This length of pipe carries spray liquid from a feed block to three nozzles and on to four more beyond it. Measured from its outer end, the nozzles sit at 195, 635 and 1,075 mm, and the pipe butts against a fitting's stop at 1,206 mm. Both ends go 22 mm into compression fittings for 20 mm pipe. The nozzle bodies clip round 20 mm pipe and seal with an O-ring on a 7 mm port in its underside. Hangers with 20.4 mm holes stand at 35, 417 and 1,177 mm. Pressure is up to 5 bar, each nozzle takes 1.2 l/min, and the liquid holds crop chemicals. 60 are needed each year.

Fittings and nozzle clips settle the outside at 20 mm, so the choices left are material, wall and how the ports are made.

I take 304 tube with a 1.5 mm wall. At 5 bar the wall sees about 3 MPa, so pressure doesn't decide it. The bore of 17 mm matters more: seven nozzles draw 8.4 l/min, which flows at 0.6 m/s and loses less than 0.01 bar over this length, so all nozzles spray alike. Over the longest gap between hangers, 760 mm, the full pipe sags less than 0.1 mm.

The tube is sawn to 1,206 mm. A jig drills the three 7 mm ports through one wall only and in one line, so that all nozzles point straight down. The ends stay plain, because compression fittings need no thread.

CAD program (FreeCAD, mm):

```python
"""Left spray pipe."""

import FreeCAD as App
import Part
from FreeCAD import Vector

RIGHT = Vector(1, 0, 0)
PIPE_D = 20
PIPE_WALL = 1.5
PORT_D = 7
UNION_X = 1520
UNION_STOP = 5
COUPLING_STOP = 12
NOZZLE_PITCH = 440
NOZZLES = 15
NOZZLE_XS = [NOZZLE_PITCH * (k - NOZZLES // 2) for k in range(NOZZLES)]
FEED_X = -222
FEED_L = 150


def round_tube(d, wall, length):
    return Part.makeCylinder(d / 2, length).cut(Part.makeCylinder(d / 2 - wall, length))


LEFT_PIPE_L = UNION_X - UNION_STOP - FEED_L / 2 - COUPLING_STOP + FEED_X


def spray_pipe(length, end=UNION_X - UNION_STOP):
    """Along z from its outer end, with a port over each nozzle; the pipe's underside faces +x here."""
    pipe = round_tube(PIPE_D, PIPE_WALL, length)
    for x in NOZZLE_XS:
        if 0 < end + x < length:
            pipe = pipe.cut(Part.makeCylinder(PORT_D / 2, PIPE_D, Vector(0, 0, end + x), RIGHT))
    return pipe


result = spray_pipe(LEFT_PIPE_L)
Part.show(result)
```
